This is the back half of a toy figure's head. It closes against a front half on a flat upright seam. All positions are in mm from the head's centre, on that seam.

The outline to continue is an oval 36.5 wide and 31 high, round in plan. It has ear discs 10.8 across that reach 19.5 out, and two small horns at ±10.4, 13.3 up, leaning 27° outward.

The front half has three spigots, 3.6 across, that stand 0.8 past the seam at (0, 9.4) and (±9, −6.7). They are bored for 1.7 x 6 tapping screws driven from behind.

Both halves clamp a neck tube 6.5 across that enters from below. At 9.8 under the centre it has a block 8.7 wide, 3.9 high and 6.7 from front to back, with a straight 1.3 groove in each side, which leaves 6.5 between the grooves. The head must not turn or pull off the tube. A child pushes the back of the head forward with 30 N at centre height. 300,000 a year.

The push tips the head about the neck, so the tube needs two supports in the head. One is the bottom wall, the other a shelf 1.2 thick that enters the block's grooves. They are about 4.9 apart, which puts 30 × 14.7/4.9 = 90 N on the shelf. Over 6.5 × 1.2 mm that is 12 MPa of bearing pressure, which ABS takes. The shelf stands on two ribs, and its straight-sided recess also keeps the head from turning or pulling off.

The shell is injection moulded with a 1.2 wall and drawn straight rearward. The gate is underneath, beside the neck.

Each screw sits in a well 3.45 across that ends 2.1 from the seam. A recess 3.8 across takes the spigot and lines up the halves, which leaves 1.3 of plastic under the screw's head and 4.7 of screw in the front half. Ears and horns are halved by the seam, so they need no slides.

CAD program (CadQuery, mm):

```python
"""Rear head shell."""

import math
import cadquery as cq

LEFT, RIGHT = -1, 1
DRAFT = 0.6
HEAD_R = 18.25
HEAD_H = 15.5
HEAD_WALL = 1.2
EAR_D, EAR_Y, EAR_EYE = 10.8, 19.1, 5.4
HORN_Y, HORN_Z, HORN_LEAN, HORN_TIP, HORN_BLEND = 10.4, 13.3, 27, 0.7, 1.5
HEAD_SCREWS = [(0, 9.4), (-9, -6.7), (9, -6.7)]
SPIGOT_D, SPIGOT_L, HEAD_WELL_FLOOR = 3.6, 0.8, 2.1
NECK_D = 6.5
SHELF_Z = -9.8
SHELF_T = 1.2
KEY_W = 8.7
KEY_PLAY = 0.1


def rise(length, angle=DRAFT):
    return length * math.tan(math.radians(angle))


def bar(start, length, w, h, draft=0):
    """A bar, w across and h high at its start, which grows by the draft along its way."""
    grow = rise(length, draft)
    return (
        cq.Workplane("XY")
        .wedge(w, length, h, -grow, -grow, w + grow, h + grow, centered=(True, False, True))
        .rotate((0, 0, 0), (0, 0, 1), -90)
        .translate(start)
    )


def rib(y0, y1, z0, z1):
    """A drafted rib that runs from the seam out to a shell's wall."""
    return bar((0, (y0 + y1) / 2, (z0 + z1) / 2), 28, abs(y1 - y0), z1 - z0, DRAFT)


def ball(inset=0):
    """Half of the head's flattened ball."""
    return (
        cq.Workplane("YZ")
        .ellipseArc(HEAD_R - inset, HEAD_H - inset, 90, 270, startAtCurrent=False)
        .close()
        .revolve(180, (0, 0), (0, 1))
    )


def half_turned(plane, outline, rounds=()):
    """Half of a round about the plane's y. outline: (radius, height); rounds: (corner, radius)."""
    profile = cq.Sketch().polygon([*outline, outline[0]])
    for corner, r in rounds:
        nearest = cq.selectors.NearestToPointSelector((*outline[corner], 0))
        profile = profile.vertices(nearest).fillet(r).reset()
    return cq.Workplane(plane).placeSketch(profile).revolve(180, (0, 0), (0, -plane.zDir.x))


def ear_plane(hand):
    return cq.Plane(origin=(0, 0, 0), xDir=(0, 0, 1), normal=(hand, 0, 0))


def head_skin():
    r = EAR_D / 2
    lean = math.radians(HORN_LEAN)
    skin = ball()
    for hand in (LEFT, RIGHT):
        skin = skin.union(half_turned(
            ear_plane(hand),
            [(0, 15), (r + 0.1, 15), (r - 0.05, EAR_Y - 0.15), (EAR_EYE / 2, EAR_Y), (EAR_EYE / 2 - 0.5, EAR_Y + 0.3), (0, EAR_Y + 0.42)],
            [(2, 0.7), (4, 1.2)],
        ))
        horn = cq.Plane(
            origin=(0, hand * HORN_Y, HORN_Z),
            xDir=(0, math.cos(lean), -hand * math.sin(lean)),
            normal=(1, 0, 0),
        )
        skin = skin.union(half_turned(horn, [(0, -1.7), (2.6, -1.7), (0.55, HORN_TIP), (0, HORN_TIP + 0.05)], [(2, 0.7)]))
        # the edge where the horn meets the ball
        root = cq.selectors.NearestToPointSelector((1, hand * (HORN_Y - 0.25), HORN_Z - 0.5))
        skin = skin.edges(root).fillet(HORN_BLEND)
    wells = (
        cq.Workplane("YZ", origin=(HEAD_WELL_FLOOR, 0, 0))
        .pushPoints(HEAD_SCREWS)
        .circle(3.45 / 2)
        .extrude(18, taper=-DRAFT)
    )
    return skin.cut(wells)


def head_room():
    room = ball(HEAD_WALL)
    for hand in (LEFT, RIGHT):
        room = room.union(half_turned(
            ear_plane(hand),
            [(0, 15), (EAR_D / 2 - HEAD_WALL, 15), (EAR_D / 2 - HEAD_WALL, EAR_Y - 1.3), (0, EAR_Y - 1)],
        ))
    screws = cq.Workplane("YZ").pushPoints(HEAD_SCREWS)
    room = room.cut(screws.circle(5.7 / 2).extrude(18, taper=-DRAFT))
    # the post bears in the wall and in a shelf on two ribs, which also keeps it from turning and pulling out
    edge, hole = KEY_W / 2 + 0.3, (NECK_D + KEY_PLAY) / 2
    room = room.cut(rib(-edge - 0.5, edge + 0.5, SHELF_Z - SHELF_T / 2, SHELF_Z + SHELF_T / 2))
    for hand in (LEFT, RIGHT):
        room = room.cut(rib(hand * edge, hand * (edge + 0.9), -HEAD_H, SHELF_Z + SHELF_T / 2))
    room = room.union(bar((0, 0, SHELF_Z), hole + KEY_PLAY, 2 * hole, SHELF_T + 0.6, -DRAFT))
    room = room.union(half_turned(
        cq.Plane.named("YZ"),
        [(0, -HEAD_H - 1), (hole, -HEAD_H - 1), (hole, -13), (0, -13)],
    ))
    sockets = cq.Workplane("YZ").pushPoints(HEAD_SCREWS).circle((SPIGOT_D + 0.2) / 2).extrude(SPIGOT_L)
    holes = cq.Workplane("YZ").pushPoints(HEAD_SCREWS).circle(1.9 / 2).extrude(HEAD_WELL_FLOOR + 0.5)
    return room.union(sockets).union(holes)


result = head_skin().cut(head_room())
```
